On the operator's side of a tape shear, a guard must keep fingers from the swinging knife arm and from a linkage behind it. With x forward, y away from the operator and z up from the floor, it mounts on a lug at x 31.5 to 64.5: M4 threads at x 42 and 60.5, z 16 in the face y 16, and one at x 36.5, y 12.75 in the underside z 10. Ahead of x 41 the lug's lower edge at y 16 is chamfered 2.7 mm, and ahead of x 60 its underside steps up to z 10.8. The arm sweeps beyond y 21, and its knife reaches x 97. The sewing station's safety cover shields the knives in front and on the far side. The linkage needs closing from x 34 to 60 up to z 27. Tape slides beneath from x 44.5 forward, so nothing there may hang below z 8 or snag it. A hand may push the nose sideways with 100 N. Make 300 a year, fit for lint and bare hands.

A push of 100 N at the nose acts 32.5 mm ahead of the lug, or 3.25 N m. A flat strip 23 mm high and 2 mm thick would see 210 MPa there, right at yield for 304. Bending a 22 mm flange along its lower edge brings this to about 18 MPa, with the angle's skew bending counted, so thin sheet will do there; the place where flange and web part sees more, and needs a load test. It is laser-cut, bent and polished, with no coating to wear off on the tape.

The web stands between hand and arm, and an end wall turns across in front of the raised arm's nose. It stops short of the knife's tip, which the station's safety cover must shield. The flange lies level, and its rounded bend leads the tape under. Its front edge is rounded in polishing, for tape that comes in from the front. At the lug the flange parts from the web and runs on as a tail. The sheet is 2 mm thick, which brings the underside from the lug's z 10 down to z 8. A third screw holds the tail, behind x 44.5, where its head cannot touch tape. An ear on the web's rear closes the linkage. A 2 mm relief hole stands where flange and end wall meet, so that the bends do not tear the corner.

The flange also keeps fingers out from below, where the tape's way is open toward the operator. A 12 mm flange of 1.5 mm sheet, rising forward at 9°, would leave 8.5 mm at the lug and 14 mm at the nose, with the arm coming down 15.5 mm behind its edge. ISO 13857 asks for at least 20 mm behind a slot of 6 to 8 mm, and for 120 mm behind one of 14 mm. So the flange stays at z 8 all along, and its edge stands 25 mm before the arm, or 21 mm at its rounded corners. The tape allows nothing lower and the finger nothing higher, so each fitted guard is checked with an 8 mm gauge. Ahead of x 95.5, where the flange ends, the station's safety cover must keep fingers out.

CAD program (CadQuery, mm):

```python
"""Finger guard. The origin lies at the brief's x 65, y 16, z 8, level with the flange's underside.
The web stands on y = 0 and shields the arm on the operator's side; the end wall stands before the raised arm's nose, and the tape passes under the flange.
The knives stay open in front and on the far side, where the tape comes in: the sewing station's safety cover shields them there.
A finger that follows the tape under the flange ends short of the arm."""

import math

import cadquery as cq

CLEAR = {3: 3.4, 4: 4.5, 5: 5.5}
LUG_T = 6.5
LUG_Z = 10
FINGER_AT, FINGER_Y = (65, 8), 16  # z 8 is the lowest that the tape allows, and the highest that keeps fingers out
SHEET_T = LUG_Z - FINGER_AT[1]  # the tail fills the room under the lug
WEB_H, WEB_FRONT, FLANGE_W, FLANGE_R, RELIEF_D = 23, 36.5, 22, 4, 2  # the flange's edge stands 25 before the arm
END_WALL_W, END_WALL_LOW_W, END_WALL_R = 19.5, 15, 2
FINGER_BEND_R, FINGER_CORNER_R = 2.5, 1  # the bend's round leads the tape under the flange, and clears the lug's chamfer
FLANGE_REAR, FLANGE_ROOT_R, EAR_FOOT = -2.5, 1.5, -1  # here the flange parts from the web and runs on as a tail
TAIL_SCREW, TAIL_RIM = (36.5, FINGER_Y - LUG_T / 2), 4  # the tail lies level under the lug, over the tape, and its screw stands behind the tape's way
WEB_REAR_X, EAR_X, EAR_Z = 34, 60, 27  # the ear closes the linkage on the far side
FINGER_SCREWS = [(42, 16), (60.5, 16)]
WEB_LOW_Z = 11.7
FINGER_BEND = FINGER_BEND_R + SHEET_T
FLANGE_FRONT = WEB_FRONT - FINGER_BEND - 1.5
RELIEF_AT = (FLANGE_FRONT + RELIEF_D / 2, FINGER_BEND)
TAIL_HOLE = (TAIL_SCREW[0] - FINGER_AT[0], TAIL_SCREW[1] - FINGER_Y)


def on_web(x, z):
    """A place in the brief's x and z, on the finger guard's web."""
    return x - FINGER_AT[0], z - FINGER_AT[1]


def outline(*corners):
    """A face within corners (x, y) or (x, y, radius)."""
    sketch = cq.Sketch().polygon([c[:2] for c in corners + corners[:1]])
    for x, y, radius in (c for c in corners if len(c) > 2):
        sketch = sketch.reset().vertices(cq.selectors.NearestToPointSelector((x, y, 0))).fillet(radius)
    return sketch.reset()


def web_rear():
    """The corners of the web's rear end, from its top edge over the ear to its lower edge."""
    corners = (EAR_FOOT, WEB_H), on_web(EAR_X, EAR_Z), on_web(WEB_REAR_X, EAR_Z), on_web(WEB_REAR_X, WEB_LOW_Z)
    return [(*corner, FINGER_CORNER_R) for corner in corners]


def tail_corners():
    """The corners of the tail's end: it widens under the lug, round its screw."""
    (x, y), inner = TAIL_HOLE, -FINGER_BEND_R
    corners = (x + 2 * TAIL_RIM, inner), (x + TAIL_RIM, y + TAIL_RIM), (x - TAIL_RIM, y + TAIL_RIM), (x - TAIL_RIM, SHEET_T - FLANGE_W)
    return [(*corner, FLANGE_R) for corner in corners]


def bend(plane, length):
    """A quarter bend about the plane's origin, in the first quadrant."""
    outer, inner = FINGER_BEND * math.sqrt(0.5), FINGER_BEND_R * math.sqrt(0.5)
    return (
        cq.Workplane(plane)
        .moveTo(FINGER_BEND, 0)
        .threePointArc((outer, outer), (0, FINGER_BEND))
        .lineTo(0, FINGER_BEND_R)
        .threePointArc((inner, inner), (FINGER_BEND_R, 0))
        .close()
        .extrude(length)
    )


bend_x = WEB_FRONT - FINGER_BEND
web = (
    outline((bend_x, WEB_H), *web_rear(), (FLANGE_REAR, FINGER_BEND), (bend_x, FINGER_BEND))
    .push([on_web(x, z) for x, z in FINGER_SCREWS])
    .circle(CLEAR[4] / 2, mode="s")
    .reset()
)
guard = cq.Workplane("XZ").placeSketch(web).extrude(-SHEET_T)
guard = guard.union(bend(cq.Plane((FLANGE_REAR, -FINGER_BEND_R, FINGER_BEND), (0, 0, -1), (1, 0, 0)), FLANGE_FRONT - FLANGE_REAR))

edge = SHEET_T - FLANGE_W
# flange and tail in one level piece, whose front edge is rounded in polishing
flange = (
    outline((FLANGE_FRONT, -FINGER_BEND_R), *tail_corners(), (FLANGE_FRONT, edge, FLANGE_R))
    .push([TAIL_HOLE])
    .circle(CLEAR[4] / 2, mode="s")
    .reset()
)
guard = guard.union(cq.Workplane("XY").placeSketch(flange).extrude(SHEET_T))

through_bend = cq.Plane((FLANGE_REAR, -FINGER_BEND_R, FINGER_BEND), (1, 0, 0), (0, 1, -1))
slot_end = (  # the round end of the slot between web and tail
    cq.Workplane(through_bend)
    .workplane(offset=FLANGE_ROOT_R)
    .ellipse(FLANGE_ROOT_R, FLANGE_ROOT_R + 0.1)
    .workplane(offset=2 * FINGER_BEND - FLANGE_ROOT_R)
    .ellipse(FLANGE_ROOT_R, 2 * FINGER_BEND + 0.1)
    .loft()
)
guard = guard.cut(slot_end)

guard = guard.union(bend(cq.Plane((bend_x, FINGER_BEND, FINGER_BEND), (0, -1, 0), (0, 0, 1)), WEB_H - FINGER_BEND))
wall = outline((FINGER_BEND, FINGER_BEND), (END_WALL_LOW_W, FINGER_BEND, END_WALL_R), (END_WALL_W, WEB_H, FINGER_CORNER_R), (FINGER_BEND, WEB_H))
guard = guard.union(cq.Workplane("YZ").workplane(offset=WEB_FRONT).placeSketch(wall).extrude(-SHEET_T))

# relief where the two bends meet
relief = cq.Workplane("XZ").moveTo(*RELIEF_AT).circle(RELIEF_D / 2).extrude(FINGER_BEND, both=True)
guard = guard.cut(relief)

result = guard
```
